Main plate of a tray sealer's hinged lid; 400 a year. Origin: hinge axis, mid-width, lid shut, y rearward, z up (mm).

- Welded between arms with inner faces at x = ±157. They run forward to y = −319, between z = ±19.
- Stop collars sweep round the hinge below and behind it, no nearer than 25.4.
- Springs push up on the underside, z = 16.

From (0, −183.5):
- Plate guides, 7.5 stems with 1.5 play: (±88, ±66), 79 N each.
- Frame guides, 7.5 stems with 1 play: (±129, ±108), 24 N each, plus 20 N at the front pair.
- M4 knife screws: (±11, 102.5), (±127, 0), (±55, −102.5).
- M4: (−60, 107), (10, 58).
- 14 grommet hole (10, 12); 6 reset hole (−38, 69).

From the origin:
- M4: (±100, −84), (±100, −284), (144, −27), (60, −72).
- 14 grommet hole (120, −27).

The springs try to bend the lid upward between its arms. Each side carries 158 N at 69 mm from the arm and 68 N at 28 mm, about 13 N m in all. A flat 3 mm sheet, 341 mm long and less its worst row of holes, has a section modulus of 318 x 3² / 6 = 477 mm³, so it sees under 30 MPa even before any flanges.

I use 304 sheet, laser cut with all its holes and folded down at both ends. The flanges stiffen it. The sides need none, because the arms close them.

The front flange is 38 mm deep, the full depth of the arms. The rear one stops at z = −9. Its corner is then 23.8 mm from the hinge axis and passes inside the stop collars; at full depth it would strike them.

M4 holes are 4.5 mm. The guide holes are 9 mm for the plate and 8.5 mm for the frame, which gives the stems their play.

The part in FreeCAD (millimetres):

```python
"""Lid pan."""

from math import cos, radians, sin
import FreeCAD as App
import Part
from FreeCAD import Vector

PLATE = 3
THIN = 1
HALF_W = 165
INSIDE = HALF_W - PLATE
LID_CLIP_AT = (60, -72)
TRAY_W = 227
TRAY_D = 178
DIE_Y = 205
PIVOT_Y = 389
BUSH_FLANGE_T = 1
NYLON_T = 1
ARM_X, ARM_HALF = INSIDE - NYLON_T - BUSH_FLANGE_T, 19
PAN_X, PAN_Z, PAN_FRONT, PAN_REAR, NECK_Z = ARM_X - PLATE, ARM_HALF - PLATE, -319, 22, -9
COVER_SCREWS = [(x, y) for y in (-284, -84) for x in (-100, 100)]  # on standoffs
CABLE_AT, CABLE_HOLE, LID_EARTH_AT = (120, -27), 14, (144, -27)
SWING = 0.5  # the knife comes in on an arc, so the head lies this far behind the tray's middle
HEAD_Y = DIE_Y - PIVOT_Y + SWING
KNIFE_EDGE = 2.5
FRAME_GUIDES = [(x, y) for y in (108, -108) for x in (-129, 129)]
PLATE_GUIDES = [(x, y) for y in (-66, 66) for x in (-88, 88)]
FRAME_HOLE, PLATE_HOLE = 8.5, 9  # the play lets the plates rock flat, and the hot one grow by 0.4 at each guide
KNIFE_MID = KNIFE_EDGE + THIN / 2
CUT_W = TRAY_W + 2 * KNIFE_MID
CUT_D = TRAY_D + 2 * KNIFE_MID
LUG_HOLE = 10.5
LUG_X = 55
SEAM_LUG_X = 11
KNIFE_LUGS = [lug for s in (-1, 1) for lug in ((s * SEAM_LUG_X, CUT_D / 2, 90), (s * CUT_W / 2, 0, 90 - 90 * s), (s * LUG_X, -CUT_D / 2, -90))]
KNIFE_SCREWS = [(x + LUG_HOLE * cos(radians(a)), y + LUG_HOLE * sin(radians(a))) for x, y, a in KNIFE_LUGS]
CUTOUT_AT = (-38, 69)
RESET_HOLE = 6
FEED_AT = (10, 12)
BLOCK_AT = (10, 58)
PAN_EARTH_AT = (-60, 107)
CLEAR = {4: 4.5, 6: 6.6, 8: 9}


def bend_edges(shape, z):
    """Edges along X at height z."""
    return [e for e in shape.Edges if abs(e.CenterOfMass.x) < 1e-6 and abs(e.CenterOfMass.z - z) < 1e-6]


profile = [Vector(-PAN_X, y, z) for y, z in (
    (PAN_REAR, NECK_Z), (PAN_REAR, ARM_HALF), (PAN_FRONT, ARM_HALF), (PAN_FRONT, -ARM_HALF),
    (PAN_FRONT + PLATE, -ARM_HALF), (PAN_FRONT + PLATE, PAN_Z), (PAN_REAR - PLATE, PAN_Z), (PAN_REAR - PLATE, NECK_Z),
)]
pan = Part.Face(Part.makePolygon(profile + profile[:1])).extrude(Vector(2 * PAN_X, 0, 0))
pan = pan.makeFillet(PLATE, bend_edges(pan, PAN_Z))  # inside of the bends
pan = pan.makeFillet(2 * PLATE, bend_edges(pan, ARM_HALF))  # outside of the bends

for y0, places, d in (
    (0, COVER_SCREWS + [LID_EARTH_AT, LID_CLIP_AT], CLEAR[4]),
    (0, [CABLE_AT], CABLE_HOLE),
    (HEAD_Y, FRAME_GUIDES, FRAME_HOLE),
    (HEAD_Y, PLATE_GUIDES, PLATE_HOLE),
    (HEAD_Y, KNIFE_SCREWS + [PAN_EARTH_AT, BLOCK_AT], CLEAR[4]),
    (HEAD_Y, [FEED_AT], CABLE_HOLE),
    (HEAD_Y, [CUTOUT_AT], RESET_HOLE),
):
    holes = [Part.makeCylinder(d / 2, PLATE, Vector(x, y0 + y, PAN_Z)) for x, y in places]
    pan = pan.cut(holes)

result = pan
Part.show(result)
```
